This cover closes one side of a worm gearbox, carries an output bearing and its seal, and is the face that a customer's machine bolts to. Measure outward from the joint with the housing, on the output axis.

- Housing: bore 86 H7, 9 mm deep; eight M5 threads on a 95 mm circle, the first at 22.5 degrees from horizontal. Free room is 110 mm across.
- Bearing 40 x 68 x 15: from 8 mm inside the joint to 7 mm outside it. Beyond it come a 0.5 mm shim and 0.1 mm of float.
- Seal 40 x 62 x 7: from 8 to 15 mm.
- Machine: seating face at 13.5 mm, 70 mm spigot up to 16 mm, four M8 threads on an 85 mm circle at 45 degrees.

The bearing brings 4 kN radially. Warm oil must stay in, and splashed water out. We need 4,000 a year.

At 4,000 a year a die casting in aluminium A380 pays, with the fits turned afterwards.

The pilot is 85.96 mm across and 8 mm long, so it takes the bearing's 4 kN straight into the housing bore. Its groove leaves 1.6 mm for a 2 mm O-ring, a squeeze of one fifth. The bearing seat ends at 7.6 mm, which is bearing, shim and float together.

The M5 screws and the machine's M8 threads compete for the same ring. I make the plate 6 mm thick and stand a boss on it up to the 13.5 mm face, scalloped at each of the eight screws so that their heads sit on the plate. That leaves eight lobes. Four carry the M8 threads, 9.5 mm deep; the other four are pocketed 7.5 mm deep, which keeps the walls even for casting. The pilot is cored out from behind for the same reason, with ribs left in line with the M8 threads.

The part in CadQuery (millimetres):

```python
"""Output cover."""

from math import cos, radians, sin, tan
import cadquery as cq

DRAFT, LONG_DRAFT, POCKET_DRAFT = 1.5, 1, 3
STOCK = 0.5
POINT = 140  # drill point
TAP_DRILL = {5: 4.2, 8: 6.8, 12: 10.5}
M5_CLEAR = 5.5
LEAD_IN = 0.6
FACE_Y, HUB_L, SPIGOT_D, SIDE_CIRCLE, SIDE_TAP, SIDE_DRILL = 43.5, 92, 70, 85, 9.5, 11.5
STAR_D, SCALLOP_D, SCALLOP_CIRCLE, STAR_WALL, STAR_POCKET_DEPTH = 101, 29, 110, 3, 8
COVER_Y = 30
COVER_D = 106
COVER_T = 6
COVER_CIRCLE = 95
PILOT_D, PILOT_L, PILOT_PLAY = 86, 8, 0.04
PILOT_CORE_R = 38
PILOT_CORE_W = 3.4
PILOT_CORE_DEPTH = 11
PILOT_CORE_ANGLE = 38
LOBE_CORE_D = 2.6
LOBE_CORE_L = 14
LOBE_CORE_ANGLE = 10
COVER_RING, COVER_GROOVE_AT = (82, 2), 2.5
OUT_BEARING = (40, 68, 15)
OUT_SEAL = (40, 62, 7)
OUT_BEARING_Y = 22
END_FLOAT = 0.1  # of the wheel; it and the worm's are each set by the choice of a shim, 0.1 to 1 thick
SHIM_T = 0.5


def turned(points):
    """A round piece on Z, from the (r, z) corners of half its section."""
    return cq.Workplane("XZ").polyline(points).close().revolve(360, (0, 0, 0), (0, 1, 0))


def peg(d, tip, root, draft=DRAFT):
    """A round boss or core on Z: d across at its tip, wider toward its root."""
    return turned([(0, tip), (d / 2, tip), (d / 2 + abs(root - tip) * tan(radians(draft)), root), (0, root)])


def tapped(m, thread, depth):
    """A tapped hole below z = 0, with its lead-in and drill point."""
    drill = TAP_DRILL[m] / 2
    return turned([
        (0, 0), (m / 2 + LEAD_IN, 0), (m / 2, -LEAD_IN), (m / 2, -thread),
        (drill, -thread), (drill, -depth), (0, -depth - drill / tan(radians(POINT / 2))),
    ])


def placed(tool, points, z=0):
    """Copies of a tool at points on the level z."""
    return (
        cq.Workplane("XY", origin=(0, 0, z))
        .pushPoints(points)
        .eachpoint(lambda at: tool.val().moved(at), True)
    )


def polar(r, angle):
    return r * cos(radians(angle)), r * sin(radians(angle))


def bolt_circle(d, count, start):
    return [polar(d / 2, start + 360 * k / count) for k in range(count)]


def ring_groove(bore, o_ring, at):
    """The groove in a pilot below z = 0 that squeezes its O-ring by a fifth."""
    top, floor, root = bore / 2 - PILOT_PLAY / 2, -at - 1.4 * o_ring[1], bore / 2 - 0.8 * o_ring[1]
    return [(top, -at), (root, -at), (root, floor), (top, floor)]


COVER_HOLES, SIDE_HOLES = bolt_circle(COVER_CIRCLE, 8, 22.5), bolt_circle(SIDE_CIRCLE, 4, 45)

OUT_SHOULDER = OUT_BEARING_Y + OUT_BEARING[2]
COVER_FACE, COVER_TOP, COVER_SEAT = FACE_Y - COVER_Y, HUB_L / 2 - COVER_Y, OUT_SHOULDER + SHIM_T + END_FLOAT - COVER_Y
COVER_FRONT = [(SPIGOT_D / 2 - 0.5, COVER_TOP), (SPIGOT_D / 2, COVER_TOP - 0.5), (SPIGOT_D / 2, COVER_FACE), (COVER_D / 2 + 1, COVER_FACE)]
COVER_BACK = [(PILOT_D / 2 - 0.5, -PILOT_L), ((PILOT_D - PILOT_PLAY) / 2, 1 - PILOT_L), ((PILOT_D - PILOT_PLAY) / 2, 0), (COVER_D / 2 + 4, 0)]
COVER_BORE = [(OUT_BEARING[1] / 2 + 0.5, -PILOT_L), (OUT_BEARING[1] / 2, 0.5 - PILOT_L), (OUT_BEARING[1] / 2, COVER_SEAT), (OUT_SEAL[1] / 2, COVER_SEAT), (OUT_SEAL[1] / 2, COVER_TOP - 1), (OUT_SEAL[1] / 2 + 0.5, COVER_TOP)]
COVER_GROOVE = ring_groove(PILOT_D, COVER_RING, COVER_GROOVE_AT)


def star(top, root):
    """The scalloped boss of a side face and its spigot, as cast."""
    scallop = peg(SCALLOP_D - 2 * (top - root) * tan(radians(DRAFT)), root, top + 1)
    return (
        peg(STAR_D - 0.4, top + STOCK, root, LONG_DRAFT)
        .cut(placed(scallop, bolt_circle(SCALLOP_CIRCLE, 8, 22.5)))
        .union(peg(SPIGOT_D + 2 * STOCK, top + HUB_L / 2 - FACE_Y + STOCK, top))
    )


def star_cores(z, pocket):
    """Below z on the cast side face: the pockets of four lobes."""
    # The sketch's x axis runs through a threaded lobe
    pockets = (
        cq.Sketch()
        .circle(STAR_D / 2 - STAR_WALL)
        .circle(SPIGOT_D / 2 + STAR_WALL, mode="s")
        .parray(SCALLOP_CIRCLE / 2, 22.5, 360, 8)
        .circle(SCALLOP_D / 2 + STAR_WALL, mode="s")
        .reset()
        .parray(SIDE_CIRCLE / 2, 0, 360, 4)
        .circle(SCALLOP_D / 2, mode="s")
        .reset()
        .vertices()
        .fillet(1.2)
    )
    face = cq.Plane(origin=(0, 0, z), xDir=(1, 1, 0), normal=(0, 0, -1))
    return cq.Workplane(face).placeSketch(pockets).extrude(pocket, taper=POCKET_DRAFT)


def pilot_core(z):
    """One of the four arc-shaped cores of the pilot, up from z."""
    inner, outer = PILOT_CORE_R - PILOT_CORE_W / 2, PILOT_CORE_R + PILOT_CORE_W / 2
    x, y = polar(PILOT_CORE_R, PILOT_CORE_ANGLE)
    dx, dy = polar(PILOT_CORE_W / 2, PILOT_CORE_ANGLE + 90)
    return (
        cq.Workplane("XY", origin=(0, 0, z))
        .moveTo(*polar(outer, -PILOT_CORE_ANGLE))
        .threePointArc((outer, 0), polar(outer, PILOT_CORE_ANGLE))
        .threePointArc((x + dx, y + dy), polar(inner, PILOT_CORE_ANGLE))
        .threePointArc((inner, 0), polar(inner, -PILOT_CORE_ANGLE))
        .threePointArc((x + dx, -y - dy), polar(outer, -PILOT_CORE_ANGLE))
        .close()
        .extrude(PILOT_CORE_DEPTH, taper=DRAFT)
    )


def lobe_cores(z):
    # Up from z inside a side face: a pin on each side of its four threads
    points = [polar(PILOT_CORE_R, 45 * k + side * LOBE_CORE_ANGLE) for k in (1, 3, 5, 7) for side in (1, -1)]
    return placed(peg(LOBE_CORE_D, LOBE_CORE_L, -STOCK), points, z)


def cover_casting():
    cover = (
        peg(COVER_D - 0.3, COVER_T, -STOCK)
        .faces(">Z").edges().fillet(1.5)
        .union(star(COVER_FACE, COVER_T - 1))
        .cut(star_cores(COVER_FACE + STOCK, STAR_POCKET_DEPTH))
        .union(peg(PILOT_D + 2 * STOCK, -PILOT_L - STOCK, 0))
    )
    # the pilot is cored out between four ribs
    core = pilot_core(-PILOT_L - STOCK)
    for k in range(4):
        cover = cover.cut(core.rotate((0, 0, 0), (0, 0, 1), 90 * k))
    return cover.cut(lobe_cores(-PILOT_L - STOCK))


cover = (
    cover_casting()
    .intersect(turned(COVER_FRONT + COVER_BACK[::-1] + COVER_BORE))
    .cut(turned(COVER_GROOVE))
    .cut(placed(tapped(8, SIDE_TAP, SIDE_DRILL), SIDE_HOLES, COVER_FACE))
    .copyWorkplane(cq.Workplane("XY", origin=(0, 0, COVER_TOP)))
    .pushPoints(COVER_HOLES)
    .hole(M5_CLEAR)
)

result = cover
```
